- Closes a toy drone's battery bay, holds up a 15 g cell and carries a 4 g camera underneath. Opened by hand, without tools, at every charge.
- Datum: body centre; belly's outer face z = 0, u to the nose.
- Opening: u −25 to 24.5, 38 mm wide, in a belly 0.9 mm thick.
- Hinge: open-topped slots 2.6 mm wide at u = 22.25, in cradles 20.6 to 21.8 mm either side of the centre line. A tray closes them from above.
- Tray: a cross rib at u = 20 to 21, lower edge at z = 5.95, can stop the open door at 90°. At the rear its roof is open over 17 mm of width. A second rib, at u = −19.2 to −18 with its lower edge at z = 1.2, stops the closed door. The tray's end walls stand on the belly at the ends of the opening and are notched for the door: 27.6 mm wide up to z = 7.55 in front, 18 mm wide up to z = 3.9 at the rear.
- Camera: 26 x 20 x 8 mm, centred on u = −6, with 1.6 mm holes 12.6 mm to each side, in lugs 2 mm thick at mid thickness. Its top needs air.
- 100,000 a year.

A hand-opened door could use a metal pin and a spring. Moulding hinge and latch into the plate, in ABS, saves both pieces and their assembly.

The plate is 1.7 mm thick and thins to 1.2 mm at the rear. Two 2.4 mm pins lie in the cradles. In front of them a heel swings up as the door opens and meets the tray's rib at 90°.

The latch's barb hooks 0.8 mm over the belly's edge. A straight finger 9.6 mm long and 1.3 mm thick would strain by 1.5 × 1.3 × 0.8/9.6² = 1.7% at every opening. So the latch doubles back over a bow. Both legs bend, and the strain falls to about 0.85%. The bow rises through the gap in the tray's roof, and a tab below the belly takes the finger.

Two posts take the camera's screws. Two rails, 1.1 mm high, steady the camera and keep an air gap above it.

CAD program (OpenSCAD, mm):

```openscad
// Battery door. x is u; the belly's outer face, the brief's z = 0, lies at z = 67.5 here.

$fn = 96;
EPS = 0.01;

BELLY_Z = 67.5;
WALL = 0.9;  // shells
THIN = 1;  // small mouldings
DRAFT = 1;
FLOOR_Z = BELLY_Z + WALL;
PLAY = 0.1;
SMALL_SCREW = [1.4, 6];
SMALL_PILOT = 1.1;
BOSS_D = 3.8;
BAY_U = [-25, 24.5];
BAY_V = 19;
DOOR_GAP = 0.2;
PIN_D = 2.4;
PIN_L = 3;
KNUCKLE_W = 2;
DOOR_Z = BELLY_Z + 1.7;  // its inner face
DOOR_END_Z = BELLY_Z + 1.2;  // the same at the latch
DOOR_TAPER = [-17.5, -8];  // between these u it thins
HINGE_Z = FLOOR_Z + PIN_D / 2 + PLAY / 2;
KNUCKLE_R = HINGE_Z - BELLY_Z;
HINGE_U = BAY_U[1] - KNUCKLE_R - PLAY;
HEEL_L = 5.1;
HEEL_W = 27;
HEEL_T = 2.2;
LATCH_W = 16;
LATCH_T = 1.3;
LATCH_TOP = 80;
LATCH_GAP = 1.1;
LATCH_LEAN = 1.1;
LATCH_BARB = 1;
LATCH_GRIP = 1.6;
LATCH_PLAY = 0.15;  // under the barb
LATCH_RAKE = 0.15;  // its tip rises so that it swings clear of the ledge, at less than the angle of friction
CAMERA_U = -6;
CAMERA = [26, 20, 8];
CAMERA_EAR_V = 12.6;
CAMERA_RAIL = [16, 1.1];  // two rails under the door bear on its lid: length, height
CAMERA_RAIL_V = 6;
CAMERA_Z = BELLY_Z - CAMERA_RAIL[1] - CAMERA[2] / 2;  // where its halves meet

LATCH_U = BAY_U[0] + DOOR_GAP;  // outer face of the latch at the belly
LATCH_ROOT = [LATCH_U + LATCH_LEAN + LATCH_T + LATCH_GAP / 2, LATCH_TOP - LATCH_T - LATCH_GAP / 2];  // centre of its bow

side = BAY_V - DOOR_GAP;
heel = HINGE_Z + HEEL_T / 2;
bow_u = LATCH_ROOT[0];
bow_z = LATCH_ROOT[1];
inner = LATCH_GAP / 2;
outer = LATCH_GAP / 2 + LATCH_T;
catch = FLOOR_Z + LATCH_PLAY;

function sloped(degrees, length) = tan(degrees) * abs(length);

function bow(r, angles) = [for (a = angles) LATCH_ROOT + r * [cos(a), sin(a)]];

// A drafted boss along z, d across at its tip, which points down.
module taper(d, tip_z, root_z) {
    translate([0, 0, tip_z])
        cylinder(h = root_z - tip_z, r1 = d / 2, r2 = d / 2 + sloped(DRAFT, root_z - tip_z));
}

module bore(d, z0, z1) {
    translate([0, 0, z0])
        cylinder(h = z1 - z0, d = d);
}

module block(xs, ys, zs) {
    translate([xs[0], ys[0], zs[0]])
        cube([xs[1] - xs[0], ys[1] - ys[0], zs[1] - zs[0]]);
}

// Extrudes a profile drawn in u and z from y0 to y1.
module across(y0, y1) {
    rotate([90, 0, 0])
        translate([0, 0, -y1])
            linear_extrude(height = y1 - y0)
                children();
}

// the plate, rolled up round the hinge
module plate_profile() {
    intersection() {
        polygon([
            [HINGE_U - 1.2, DOOR_Z], [HINGE_U - 1.2, BELLY_Z], [BAY_U[1], BELLY_Z],
            [BAY_U[1], heel], [HINGE_U + 0.6, heel]
        ]);
        translate([HINGE_U, HINGE_Z])
            circle(KNUCKLE_R);
    }
    polygon([
        [LATCH_U, BELLY_Z], [HINGE_U, BELLY_Z], [HINGE_U, DOOR_Z],
        [DOOR_TAPER[1], DOOR_Z], [DOOR_TAPER[0], DOOR_END_Z], [LATCH_U, DOOR_END_Z]
    ]);
}

module heel_profile() {
    polygon([
        [HINGE_U + THIN, heel - HEEL_T], [BAY_U[1], heel - HEEL_T],
        [HINGE_U + HEEL_L, heel - THIN], [HINGE_U + HEEL_L, heel], [HINGE_U + THIN, heel]
    ]);
}

module knuckle_profile() {
    translate([HINGE_U, HINGE_Z])
        circle(KNUCKLE_R - 0.25);
    translate([HINGE_U - KNUCKLE_R + 0.25, FLOOR_Z])
        square([KNUCKLE_R - 0.25, HINGE_Z - FLOOR_Z]);
}

// the latch: a bow with a barb and a finger tab
module latch_profile() {
    step = 360 / $fn;
    polygon(concat(
        bow(outer, [0 : step : 180]),
        [
            [LATCH_U + 0.4, catch + 2.8],
            [LATCH_U - LATCH_BARB, catch + 0.6],
            [LATCH_U - LATCH_BARB, catch + LATCH_RAKE],
            [LATCH_U, catch],
            [LATCH_U + PLAY, BELLY_Z - LATCH_GRIP],
            [LATCH_U + LATCH_T + PLAY, BELLY_Z - LATCH_GRIP],
            [LATCH_U + LATCH_T + 2 * PLAY, catch]
        ],
        bow(inner, [180 : -step : 0]),
        [
            [bow_u + inner + 0.2, BELLY_Z],
            [bow_u + outer + 0.2, BELLY_Z]
        ]
    ));
}

module door() {
    difference() {
        union() {
            difference() {
                across(-side, side)
                    plate_profile();
                block([LATCH_U - EPS, bow_u + inner + 0.2],
                      [-LATCH_W / 2 - 1, LATCH_W / 2 + 1],
                      [BELLY_Z - EPS, DOOR_END_Z + EPS]);
            }
            across(-HEEL_W / 2, HEEL_W / 2)
                heel_profile();
            for (hand = [0, 1])
                mirror([0, hand, 0]) {
                    across(side - KNUCKLE_W, side)
                        knuckle_profile();
                    across(side - EPS, side + PIN_L)
                        translate([HINGE_U, HINGE_Z])
                            circle(d = PIN_D);
                }
            across(-LATCH_W / 2, LATCH_W / 2)
                latch_profile();
            for (v = [-1, 1]) {
                // posts for the camera
                translate([CAMERA_U, v * CAMERA_EAR_V, 0])
                    taper(BOSS_D - 0.4, CAMERA_Z + THIN, BELLY_Z + EPS);
                translate([CAMERA_U, v * CAMERA_RAIL_V, 0])
                    block([-CAMERA_RAIL[0] / 2, CAMERA_RAIL[0] / 2],
                          [-THIN / 2, THIN / 2],
                          [BELLY_Z - CAMERA_RAIL[1], BELLY_Z + EPS]);
            }
        }
        for (v = [-1, 1])
            translate([CAMERA_U, v * CAMERA_EAR_V, 0])
                bore(SMALL_PILOT, CAMERA_Z, CAMERA_Z - THIN + SMALL_SCREW[1] + 0.5);
    }
}

door();
```
